Design the bracket that ties one side of a patrol robot's plastic roof to the deck below it. Take the deck's top face as height zero and measure outward from its straight edge. The roof's fixing point is 71.7 mm up and 5 mm outside the edge. A rubber sealing washer, about 0.9 mm thick when squeezed, fills the gap from there to the roof's inner face, which leans inward by 15° toward the top. An M5 screw comes in from outside, square to that face, and nobody can reach behind to hold a nut. The deck is 3 mm sheet, free for 70 mm inward from its edge and 40 mm along it. The roof can push or pull sideways with 60 N. The space is dry but humid. Two per robot makes 24 a year.

The roof screw needs a face parallel to the roof, and the deck needs a flat foot. One strip with two bends gives both: a right angle at the deck, then a 15° lean starting 36.5 mm up. The lean begins where the upright meets the line of the roof, so the bracket stays inside it all the way.

I choose 3 mm 5052-H32, laser cut and bent, 24 mm wide. A 6.4 mm hole in the leaning face takes a pressed-in M5 nut, so the screw can be driven from outside alone.

The foot runs inward over the deck and has two 6 mm holes, 32 mm apart. The worst section is at the outer one: 60 N × 70 mm = 4,200 Nmm on 18 × 3.04²/6 = 27.7 mm³, or 152 MPa. That is just inside the alloy's minimum yield of about 160 MPa, so I would not go thinner or narrower.

The model, in CadQuery:

```python
"""Roof bracket, drawn lying on its side.

x points outward from a line 5 mm outside the deck's edge, y up from the deck's top face, and z along the edge.
"""

import math
import cadquery as cq

FAR = 500  # length of a through cut
ROOF_SCREW_Z = 1314
ROOF_LEAN = 15
T30 = 3.04
T48 = 4.76
T79 = 7.94
T95 = 9.53
CLINCH_HOLE = 6.4
CASTER_H = 103
TUBE_H = 40
TUBE_Z = CASTER_H + T95
FLOOR_Z0 = TUBE_Z + TUBE_H
FLOOR_Z = FLOOR_Z0 + T30
LEG_L = 145
RAIL_Z0 = FLOOR_Z + LEG_L
POWER_Z0 = RAIL_Z0 + T79
POWER_Z = POWER_Z0 + T48
POST_L = 926
TOP_Z = POWER_Z + POST_L + T30

lean = math.radians(ROOF_LEAN)
ROOF_SCREW = cq.Plane(
    origin=(0, ROOF_SCREW_Z - TOP_Z, 0),
    xDir=(math.sin(lean), -math.cos(lean), 0),
    normal=(math.cos(lean), math.sin(lean), 0),
)  # the roof's fixing point on the upright bracket, square to the roof

WIDTH = 24
BEND_RADIUS = round(1.25 * T30, 1)  # inside a bend
ROOF_BRACKET_KNEE = ROOF_SCREW.toWorldCoords((36, 0, -T30 / 2))  # on the strip's mid-line
ROOF_BRACKET_HOLES = (-18, -50)

# Corners of the strip's section, outside and inside the bends
knee_x, knee_y = ROOF_BRACKET_KNEE.x, ROOF_BRACKET_KNEE.y
miter = T30 / 2 * math.tan(lean / 2)
outer_top = ROOF_SCREW.toWorldCoords((-9, 0, 0))
inner_top = ROOF_SCREW.toWorldCoords((-9, 0, -T30))
outer_bends = [(knee_x + T30 / 2, 0), (knee_x + T30 / 2, knee_y + miter)]
inner_bends = [(knee_x - T30 / 2, knee_y - miter), (knee_x - T30 / 2, T30)]

bracket = (
    cq.Workplane("XY")
    .polyline([
        (-62, 0),
        *outer_bends,
        (outer_top.x, outer_top.y),
        (inner_top.x, inner_top.y),
        *inner_bends,
        (-62, T30),
    ])
    .close()
    .extrude(WIDTH / 2, both=True)
)
for bends, radius in ((outer_bends, BEND_RADIUS + T30), (inner_bends, BEND_RADIUS)):
    for x, y in bends:
        bracket = bracket.edges(cq.selectors.NearestToPointSelector((x, y, 0))).fillet(radius)

deck_holes = (
    cq.Workplane("XZ")
    .pushPoints([(u, 0) for u in ROOF_BRACKET_HOLES])
    .circle(6 / 2)
    .extrude(FAR, both=True)
)
clinch_hole = cq.Workplane(ROOF_SCREW).circle(CLINCH_HOLE / 2).extrude(FAR, both=True)

result = bracket.cut(deck_holes).cut(clinch_hole)
```
